A brass water manifold on a welding gun stands 28 mm above a steel plate, held by two M6 screws that pass down through it into the plate. Each screw needs a spacer in that gap, so that it can be fully tightened, to about 9 kN. The manifold's underside and the plate are flat and parallel, and both have at least 7 mm of face round the screw's axis. The place is splashed with cooling water. Two per gun make 240 a year.

The screw's preload sizes this sleeve. It is turned from S235 bar, 28 mm long, with a 6.6 mm bore for the M6 screw. With 0.5 mm chamfers, a 12 mm outside leaves an end face of 61 mm², and 9 kN presses it with 148 MPa. A 10 mm sleeve would have 29 mm² and see 306 MPa, above the steel's yield, so the joint would settle and loosen. Zinc plating keeps off rust.

The model, in CadQuery:

```python
"""Manifold spacer."""

import cadquery as cq

LEAD_IN = 0.5  # chamfer on the outer edge of each end
CLEARANCE = {3: 3.4, 4: 4.5, 5: 5.5, 6: 6.6, 8: 9, 10: 11}
CRADLE_BOTTOM = -250
MANIFOLD_Z = (-222, -190)
SPACER_D = 12

SPACER_L = MANIFOLD_Z[0] - CRADLE_BOTTOM

spacer = (
    cq.Workplane("XY")
    .circle(SPACER_D / 2)
    .extrude(SPACER_L)
    .faces("<Z or >Z")
    .edges()
    .chamfer(LEAD_IN)
    .cut(cq.Workplane("XY").circle(CLEARANCE[6] / 2).extrude(SPACER_L))
)

result = spacer
```
